At the elbow of a robot arm, the forearm hangs on a steel shaft. This piece joins the shaft to the forearm's welded structure. Datum: elbow axis, at mid-width.

- Shaft: 30 mm diameter, pushed through from the side, and fixed so that it turns with the forearm. It can be reached at mid-width, from below.
- Two aluminium side plates, 12.7 mm thick, lie 58.3 to 71 mm from the middle on each side. Their holes can be cut to suit; the plates end 36 mm from the axis.
- Thin outer skins have their outside faces 107 mm from the middle.
- The bush flanges of the lower arm are 108.2 mm from the middle, with shims of about 1 mm to fill the gap.
- Each side plate can push with 10 kN across the axis. The nearest shaft bearings are centred about 117 mm from the middle.
- 40 a year; all its neighbours in the forearm are weldable aluminium.

Two short bosses would have to be lined up in the weld jig. One tube right across lines itself up and ties plates and skins together. It is 6061-T6, cut from thick-walled tube and faced to 214 mm, so its ends finish flush with the skins and leave 1.2 mm each side for shims.

The outside is 50 mm. With 10 kN at a plate's centre, 64.7 mm out, and the bearing at 117 mm, the moment is 523 N m. The tube's modulus is 10,700 mm³, which gives about 49 MPa, and 60 beside the set screw's thread, without the shaft's help. That leaves a margin for the softened metal beside the welds. The plates keep 11 mm round the hole.

Welding pulls the bore out of true, so it is finished to 30 mm only afterwards, in one pass. Its mouths have 1 mm chamfers to lead the shaft in.

A single M8 thread through the wall at mid-length takes a set screw on to a flat of the shaft.

The model, in FreeCAD:

```python
"""Elbow tube. Z is the elbow axis, with its zero at mid-width; -Y points down, to the set screw's side."""

import FreeCAD as App
import Part
from FreeCAD import Vector

LEAD_IN = 0.5
PIVOT_D = 30
ELBOW_HALF = 107
TUBE_D = 50


def turned(corners):
    """Revolves a section about Z; corners are (diameter, z), or (diameter, z, chamfer)."""
    spots, section = [Vector(c[0] / 2, 0, c[1]) for c in corners], []
    for k, corner in enumerate(corners):
        if len(corner) > 2:
            for side in (spots[k - 1], spots[(k + 1) % len(spots)]):
                section.append(spots[k] + (side - spots[k]).normalize() * corner[2])
        else:
            section.append(spots[k])
    face = Part.Face(Part.makePolygon(section + [section[0]]))
    return face.revolve(Vector(0, 0, 0), Vector(0, 0, 1), 360)


tube = turned([(PIVOT_D, -ELBOW_HALF, 1), (TUBE_D, -ELBOW_HALF, LEAD_IN), (TUBE_D, ELBOW_HALF, LEAD_IN), (PIVOT_D, ELBOW_HALF, 1)])
tube = tube.cut(Part.makeCylinder(8 / 2, TUBE_D, Vector(0, 0, 0), Vector(0, -1, 0)))

result = tube
Part.show(result)
```
